A mechanical bird looks left and right while it sings. This cam tells it where to look; 120 are needed a year. Datum: the axis of the barrel that carries the cam, x right and y back.

- The barrel turns once a song, anticlockwise from above. Its seat is 4.96 mm in diameter with a flat 1.98 mm from the axis. The flat faces +x at 170° of the turn.
- The follower lever pivots at (-18.3, -2). Its nose, of 0.25 mm radius, is 10.96 mm from the pivot; its other arm is 15.13 mm and pushes a rod 1.885 mm for each 60° of the bird.
- With the bird straight ahead, the nose's centre is 13.1 mm from the axis, at 150° anticlockwise from +x. Pushing it outward turns the bird to positive angles.
- The bird rises until 41° and folds from 309°, and must face straight ahead for both. Between them it should sweep to 60° each way.
- The nose presses with about 1 N.
- The lever lies 0.25 to 1.05 mm above the seat's shoulder; another lever begins at 1.35 mm. The follower's boss limits the radius to 16 mm.

The lever's arms turn 60° either way into cam radii of 14.2 and 11.5 mm, with 12.85 mm for straight ahead.

That home radius runs from 296° through the end of the song to 45° of the next, so the bird is centred before it folds and until it is fully up. In between, the rim leads it from side to side with short rests. Each sweep is spread over enough of the turn to keep the ramps at about 14°, so a nose pressing with 1 N climbs them easily.

The shape is all in the outline, so the cam is laser-cut from brass sheet. A thickness of 1 mm supports nearly the whole lever and stays clear of the next one. The seat is broached as a 5 mm circle with one flat at 2 mm: with the right side up, the cam fits at one angle only, and its timing needs no adjustment.

The part in CadQuery (millimetres):

```python
"""Turn cam."""

import math
import cadquery as cq

BARREL = (9, 3)
MODULE = 0.3
THIN_CAM_T = 1
CAM_SEAT_D = 5
CAM_FLAT = 2
TURN_PIVOT = (-9.3, 1)
TURN_CAM_R = 13.3
NOW = 170
TURN_TIMES = [(45, 0), (69, 60), (74, 60), (122, -60), (130, -60), (162, 20), (178, 20), (195, 60), (205, 60), (253, -60), (270, -60), (296, 0)]  # the bird's heading
POST_Y = -11.5
HEADING = 20
TURN_TEETH, TURN_SHIFT, TURN_ROD_D, TURN_ROD_ENDS = 12, 0.3, 2, (-7.5, 8.5)


def polar(r, angle, about=(0, 0)):
    return about[0] + r * math.cos(math.radians(angle)), about[1] + r * math.sin(math.radians(angle))


def less(p, q):
    return p[0] - q[0], p[1] - q[1]


def bearing(p, about=(0, 0)):
    return math.degrees(math.atan2(p[1] - about[1], p[0] - about[0]))


def swung(p, about, angle):
    return polar(math.dist(p, about), bearing(p, about) + angle, about)


def swing_for(p, about, dx):
    """Degrees that a lever turns to move its point p by dx."""
    r, (x, y) = math.dist(p, about), less(p, about)
    return math.copysign(1, -y) * math.degrees(math.asin((x + dx) / r) - math.asin(x / r))


def cam_outline(rows, at):
    """A cam from rows of (time, radius), for a follower that stands at the bearing at."""
    points = [(r, at + NOW - time) for time, r in [*rows, (rows[0][0] + 360, rows[0][1])]]
    rim = cq.Workplane("XY").moveTo(*polar(*points[0]))
    for (r0, a0), (r1, a1) in zip(points, points[1:]):
        rim = rim.threePointArc(polar((r0 + r1) / 2, (a0 + a1) / 2), polar(r1, a1))
    return rim.close()


TURN_ROLLS = MODULE * (TURN_TEETH + 2 * TURN_SHIFT)
LIFT_AXIS_Y = POST_Y - TURN_ROLLS / 2 + MODULE - TURN_ROD_D / 2
TURN_RATE = math.radians(MODULE * TURN_TEETH / 2)
NOSE_R = 0.25
TALL_PIN_D = 1.5
TURN_NOSE = polar(TURN_CAM_R + NOSE_R, 150, BARREL)
TURN_PIN = (TURN_ROD_ENDS[0] - TALL_PIN_D / 2, LIFT_AXIS_Y)


def under_nose(nose, pivot, pin, push):
    """The cam's radius that moves the lever's pin by push along x."""
    return math.dist(swung(nose, pivot, swing_for(pin, pivot, push)), BARREL) - NOSE_R


def cam_seat(t):
    """A round seat with a flat toward +x."""
    half = math.sqrt((CAM_SEAT_D / 2) ** 2 - CAM_FLAT**2)
    return (
        cq.Workplane("XY")
        .moveTo(CAM_FLAT, half)
        .threePointArc((-CAM_SEAT_D / 2, 0), (CAM_FLAT, -half))
        .close()
        .extrude(t)
    )


rows = [(time, under_nose(TURN_NOSE, TURN_PIVOT, TURN_PIN, (heading - HEADING) * TURN_RATE)) for time, heading in TURN_TIMES]
follower = TURN_NOSE
t = THIN_CAM_T

result = cam_outline(rows, bearing(follower, BARREL)).extrude(t).cut(cam_seat(t))
```
